Two drives meet at right angles in a robot's upper arm, and one frame must join them. Datum: the shoulder's roll axis, along x (forward), z up. The roll drive's output faces forward at x = 33.5, with a 40 mm pilot, six M3 threads on 27 mm, a 3 mm dowel 13.5 mm above the axis, and a cable that leaves its centre and runs down. Its 56 mm case lies behind, and a fixed shroud of 33 mm radius reaches forward to x = 22.

The second drive hangs below on the z axis, rear face up at z = −58. It has M3 threads at x, y = ±17.7, a dowel at x = −25, and sockets within 42 mm that stay open. A plastic cover needs M3 threads at x = −30, y = ±8, z = −54.5. Either drive gives 25 N m at peak, and so does the shoulder's pitch drive, which swings the whole arm about y. Left and right arms together take 2,000 a year.

The fixed shroud leaves only the space ahead of x = 22 for a link between the drives. So the frame is an L: a ring on top of the lower drive, and a post that rises in front of the roll drive to its output.

It is milled from 7075-T6 and symmetrical left to right, so one piece serves both arms.

The output plate is 6 mm thick. Just below the pilot, beside the 6 mm cable slot, about 29 mm of its width is left, and the pitch drive's 25 N m bend that with 25,000 / (29 × 6² / 6) = 144 MPa. The post helps further: from x = 24 it reaches back under the drive's nose and cradles it with 1 mm of play, so the thin plate stands free only over the output.

The 42 mm window leaves 9 mm of rim in the ring, which is therefore 11.5 mm thick. Its rear edge is flat, for the cover's two threads.

CAD program (build123d, mm):

```python
"""Upper arm frame. The post cradles the roll unit's nose, so that the thin plate stands free only over the flange."""

import math
from types import SimpleNamespace
from build123d import *

ARM_SEAM = 113
SMALL = SimpleNamespace(
    name="Small", outside=56, gear_end=22, spigot=50, ring=42, ring_bore=38, pin_screw=3, pin_angles=(30, 150, 270), nut_thread=50, nut_chamfer=2.5, nut_metal="aluminium 7075-T6",
    roller_bore=35, roller=46, roller_wide=5, flange=40, flange_thick=5, flange_bore=17, flange_circle=27, screw=3, flange_grip=9, seat=3, lip=38, dowel_in=3, wave_strip=0.25, wave_free=1.4, seal_wide=2,
    stator=50, stator_bore=30, hub=24, bearing="6801", journal=12, ball=21, boss=23.4, sun_stub=10, tube=7, rear_circle=50, rear_angles=(45, 135, 225, 315),
    rear_seat=3.5, rear_grip=4.5, thick_rear=5.5, thick_seat=7, board=44, board_hole=10, ledge=34, pin_circle=39, magnet=21, slot=6, window=42,
    phases=(-123, -83, -43), bridge=30.8, bridge_wide=4, thermistor=(138, 145), board_screws=(-150, 30), cover_edge=7.5, collar=5.2, clips={180: "thin", 0: "thin"})
LARGE = SimpleNamespace(
    name="Large", outside=84, gear_end=27, spigot=77, ring=70, ring_bore=63, pin_screw=4, pin_angles=(30, 90, 150, 210, 270, 330), nut_thread=80, nut_chamfer=0.8, nut_metal="alloy steel 42CrMo4",
    roller_bore=60, roller=76, roller_wide=8, flange=66, flange_thick=6, flange_bore=30, flange_circle=48, screw=4, flange_grip=11, seat=5, lip=64, dowel_in=5, wave_strip=0.3, wave_free=1.6, seal_wide=3,
    stator=75, stator_bore=55, hub=47, bearing="6803", journal=17, ball=26, boss=30, sun_stub=14, tube=10, rear_circle=75, rear_angles=(30, 90, 150, 210, 270, 330),
    rear_seat=4, rear_grip=6, thick_rear=10, thick_seat=9, board=66, board_hole=13, ledge=55, pin_circle=60, magnet=24, slot=8, window=62,
    phases=(-130, -88, -46), bridge=49, bridge_wide=6, thermistor=(150, 155), board_screws=(-155, 45), cover_edge=10, collar=5, clips={})
ROLLER_FRONT = 3
PILOT = 1
RING_PROUD = 0.4  # inside each drive, its bearing's outer ring stands so far out of its seat
STATOR_LONG = 20
BALL_WIDE = 5
REAR_COVER = 1
WAVE_ROOM = 1
FLANGE_ANGLES = (30, 90, 150, 210, 270, 330)
for u in (SMALL, LARGE):
    u.roller_back = ROLLER_FRONT + u.roller_wide
    u.stator_front = u.gear_end + 2
    u.nose, u.nut_back = ROLLER_FRONT + RING_PROUD, u.roller_back + 2
    u.nose_back = u.nut_back + 0.5
    u.joint = u.nose_back + 2.5
    u.pin_depth = u.gear_end - 3.25
    u.front_ball = u.gear_end + 1 + WAVE_ROOM + BALL_WIDE
    u.wall_front = u.stator_front + STATOR_LONG + 0.5
    u.wall_back = u.wall_front + 1.5
    u.board_depth = u.wall_back + 3.6
    u.tube_end = u.wall_back + 3.2
    u.carrier_front = u.flange_thick
    u.rim = u.wall_back + 8
    u.long = u.rim + REAR_COVER
PITCH = {2: 0.4, 2.5: 0.45, 3: 0.5, 4: 0.7, 5: 0.8, 6: 1}
CLEARANCE = {2: 2.2, 2.5: 2.7, 3: 3.4, 4: 4.5, 5: 5.5}
COUNTERBORE = {3: 6.2, 4: 8, 5: 9.5}
X = Vector(1, 0, 0)
Z = Vector(0, 0, 1)


def facing(origin, z_dir, x_dir=None):
    return Plane(origin, x_dir=x_dir, z_dir=z_dir).location


def circle_of(diameter, angles, z=0):
    return [Rot(0, 0, a) * Pos(diameter / 2, 0, z) for a in angles]


def rod(at, diameter, low, high):
    return at * Solid.make_cylinder(diameter / 2, high - low, Plane.XY.offset(low))


def drill(places, diameter, deep, above=0):
    """Holes down the z axis of each place."""
    add([rod(at, diameter, -deep, above) for at in places], mode=Mode.SUBTRACT)


def tap_hole(places, thread, deep, above=0):
    """Blind threads, with the tap drill two pitches deeper."""
    drill(places, thread, deep, above)
    drill(places, thread - PITCH[thread], deep + 2 * PITCH[thread])


FLIP = Rot(180, 0, 0)
FRONT_VIEW = Plane.YZ.location


def rear_places(u, depth):
    return [at * FLIP for at in circle_of(u.rear_circle, u.rear_angles, -depth)]


def dowel_place(u):
    return Pos(-u.flange_circle / 2, 0, 0)


def rear_dowel_place(u):
    return Pos(-u.rear_circle / 2, 0, -u.rim) * FLIP


SHOULDER_ROLL_X = 33.5
SHOULDER_YAW_UNIT = facing((0, 0, -ARM_SEAM), -Z, X)
UPPER_ARM_FLANGE = facing((SHOULDER_ROLL_X, 0, 0), X, -Z)
DOWEL_SLIP = 0.02
UPPER_ARM_PLATE = 6
UPPER_ARM_RING = 11.5
UPPER_ARM_FIX = [facing((-30, y, -54.5), -X) for y in (8, -8)]
FIX_DEEP = 5.5


def lobes(*circles):
    """A face round circles (x, y, radius), given counterclockwise."""
    edges, sides = [], []
    for (x0, y0, r0), (x1, y1, r1) in zip(circles, circles[1:] + circles[:1]):
        sides.append(math.atan2(y1 - y0, x1 - x0) - math.acos((r0 - r1) / math.hypot(x1 - x0, y1 - y0)))
    on = lambda c, a: (c[0] + c[2] * math.cos(a), c[1] + c[2] * math.sin(a))
    for k, c in enumerate(circles):
        a, b = sides[k - 1], sides[k]
        edges += [Edge.make_three_point_arc(on(c, a), on(c, a + (b - a) % math.tau / 2), on(c, b)), Edge.make_line(on(c, b), on(circles[(k + 1) % len(circles)], b))]
    return Face(Wire(edges))


def figure(*corners):
    """A face with corners (x, y) or (x, y, radius)."""
    face = Face(Wire.make_polygon([c[:2] for c in corners]))
    for x, y, radius in (c for c in corners if len(c) == 3):
        face = face.fillet_2d(radius, [face.vertices().sort_by_distance((x, y, 0))[0]])
    return face


def disc(x, y, radius):
    return Face(Wire.make_circle(radius, Plane((x, y, 0))))


def prism(at, face, low, high):
    return at * Solid.extrude(Pos(0, 0, low) * face, (0, 0, high - low))


def along_x(face, x0, x1):
    """Extrudes a front view (y, z)."""
    return prism(FRONT_VIEW, face, x0, x1)


def along_z(face, z0, z1):
    return prism(Pos(), face, z0, z1)


def cut(*tools):
    add(list(tools), mode=Mode.SUBTRACT)


def flange_face(u, at, seat, slot=0, sunk=0, sunk_angles=FLANGE_ANGLES):
    """What a link needs to sit on an output flange: pilot, dowel, six screws and the cable's way."""
    cut(rod(at, u.flange, -PILOT - 0.01, 0))
    drill([at], u.flange_bore - 1, 0.5, seat + sunk)
    drill([at * spot for spot in circle_of(u.flange_circle, FLANGE_ANGLES)], CLEARANCE[u.screw], 0.5, seat + sunk)
    drill([at * dowel_place(u)], u.screw + DOWEL_SLIP, 0.5, seat + sunk)
    if sunk:
        drill([at * spot for spot in circle_of(u.flange_circle, sunk_angles, seat)], COUNTERBORE[u.screw], 0, sunk)
    if slot:
        cut(prism(at, lobes((0, 0, u.slot / 2), (slot, 0, u.slot / 2)), -PILOT - 0.01, seat + sunk))


def rear_face(u, at, seat, slot=0, sunk=0, reach=0):
    """What a link needs to carry a unit: dowel, screws, a window for its sockets and the cable's way."""
    back = -u.long - seat - sunk
    cut(rod(at, u.window, back, -u.long))
    drill([at * spot for spot in rear_places(u, u.long)], CLEARANCE[u.screw], 0, seat)
    drill([at * rear_dowel_place(u)], 3 + DOWEL_SLIP, 0, REAR_COVER + seat + sunk)
    if sunk:
        drill([at * spot for spot in rear_places(u, u.long + seat)], COUNTERBORE[u.screw], 0, sunk)
    if slot:
        cut(prism(at, lobes((0, 0, u.slot / 2 + 1), (slot, 0, u.slot / 2 + 1)), back, reach - u.long))


floor, face = SMALL.long - ARM_SEAM, SHOULDER_ROLL_X - PILOT
both = lambda *corners: figure(*corners, *[(-y, *rest) for y, *rest in corners[::-1]])
with BuildPart() as p:
    plans = disc(0, 0, 30), figure((-30, -13), (-19, -23.1), (15, -25.9), (face, -15.5), (face, 15.5), (15, 25.9), (-19, 23.1), (-30, 13))
    add([along_z(plan, floor, floor + UPPER_ARM_RING) for plan in plans])
    add(along_x(both((21, floor + UPPER_ARM_RING), (21, -29, 6), (25.5, -22), (26.5, -14)) - disc(0, 0, SMALL.outside / 2 + 1), 24, face))
    add([along_x(disc(0, 0, 22), face, face + UPPER_ARM_PLATE), along_x(both((14, -33), (21.5, -4)), face, face + UPPER_ARM_PLATE)])
    add(along_x(both((15, -47), (21, -36), (21, -29, 6), (25.5, -22), (27, -10), (21, 5)), face, face + 2.5))
    flange_face(SMALL, UPPER_ARM_FLANGE, UPPER_ARM_PLATE - PILOT)
    cut(along_x(lobes((0, 0, SMALL.slot / 2), (0, -40, SMALL.slot / 2)), 20, 40))
    rear_face(SMALL, SHOULDER_YAW_UNIT, UPPER_ARM_RING)
    tap_hole(UPPER_ARM_FIX, 3, FIX_DEEP)

result = p.part
```
